- Holds a safety laser scanner upside down on a vehicle's outer wall.
- Datum: the wall's face; z is height above the ground, x is measured from the scanner's middle.
- The scanner is 80 mm wide and weighs 0.85 kg. Its housing reaches from z = 84 to 160, its back 8 mm from the wall. The optics below z = 84 must see 270°, with nothing in the way.
- It has two M4 threads in each side, 22 and 48 mm from the wall, at z = 99.
- Its plug, 14 mm across, points at the wall at x = 0, z = 126, where the cables go through.
- The wall is 5 mm steel, from x = -78 to 28 and up to z = 162; below z = 104 it starts at x = -30. The cables' 20 mm hole has a grommet, whose rim is 26 mm across and stands 2 mm out from the wall.
- Aim must survive vibration and light knocks. 80 a year.

Side threads on the scanner call for two arms, and the wall for a back: a U bent from one sheet. I laser cut it from 3 mm S235, bend it twice and powder coat it. Inside it is 81 mm wide, 1 mm more than the scanner. At 80 mm there would be no room for the coat, about 0.1 mm a side, or for the bends' tolerance, and the scanner would jam. At 81 mm the coat leaves 0.8 mm for the bends; the M4 screws then draw the arms in against the scanner and hold it square.

It spans z = 86 to 158, wholly above the optics, and leaves their view open. The arms reach 58 mm out, past the outer screws, and their upper front corners are cut off on a slope.

The back carries two 5.5 mm holes, 36 mm apart at z = 149, for M5 screws into the wall. With the scanner's back 8 mm out and the sheet 3 mm thick, 5 mm remain, enough for low button heads. The bracket goes on first and the scanner slides in after. A 28 mm hole round the plug clears the grommet's rim and lets the cables pass straight through the wall.

The part in FreeCAD (millimetres):

```python
"""Scanner bracket. Here y is the height above the ground, and z runs out from the wall's face."""

import FreeCAD as App
import Part
from FreeCAD import Vector

PLAY = 0.5  # at each side of a piece that drops in between two others
CLEARANCE = {3: 3.4, 4: 4.5, 5: 5.5, 6: 6.6, 8: 9, 10: 11, 12: 13.5, 16: 17.5, 20: 22}
SKIN = 3


def grid(dx, dy, x=0, y=0):
    """The corners of a rectangle about (x, y); two points if dx or dy is 0."""
    return list(dict.fromkeys((x + i * dx / 2, y + j * dy / 2) for j in (-1, 1) for i in (-1, 1)))


SCANNER_OUT = 62
SCANNER_W = 80
SCANNER_Z = (55, 84, 112, 137, 160)  # head, housing, its two steps, top
BRACKET_HOLES, SCANNER_HOLES, SCANNER_PLUG_Z = grid(36, 0, 0, 149), grid(26, 0, 35, 99), 126
SMALL_HOLE = 20


def bosses(d, z0, z1, points=((0, 0),)):
    """Cylinders along z."""
    return [Part.makeCylinder(d / 2, abs(z1 - z0), Vector(x, y, min(z0, z1))) for x, y in points]


def rounded_block(half, low, high, back, front, radius):
    """A block about x = 0, with its two upright edges at the back rounded."""
    block = Part.makeBox(2 * half, high - low, front - back, Vector(-half, low, back))
    edges = [e for e in block.Edges
             if abs(e.CenterOfMass.z - back) < 1e-4 and abs(abs(e.CenterOfMass.x) - half) < 1e-4]
    return block.makeFillet(radius, edges)


def make_scanner_bracket():
    half, low, high, reach = SCANNER_W / 2 + PLAY + SKIN, SCANNER_Z[1] + 2, SCANNER_Z[4] - 2, SCANNER_OUT - 4
    outside = rounded_block(half, low, high, 0, reach, 2 * SKIN)
    inside = rounded_block(half - SKIN, low, high, SKIN, reach, SKIN)
    bracket = outside.cut(inside)

    slope = [(18, high), (reach, SCANNER_Z[2]), (reach, high)]
    profile = Part.makePolygon([Vector(-half, y, z) for z, y in slope + slope[:1]])
    cuts = [Part.Face(profile).extrude(Vector(2 * half, 0, 0))]
    for z, y in SCANNER_HOLES:
        cuts.append(Part.makeCylinder(CLEARANCE[4] / 2, 2 * half, Vector(-half, y, z), Vector(1, 0, 0)))
    cuts += bosses(CLEARANCE[5], 0, SKIN, BRACKET_HOLES)
    cuts += bosses(SMALL_HOLE + 8, 0, SKIN, [(0, SCANNER_PLUG_Z)])
    return bracket.cut(cuts)


result = make_scanner_bracket()
Part.show(result)
```
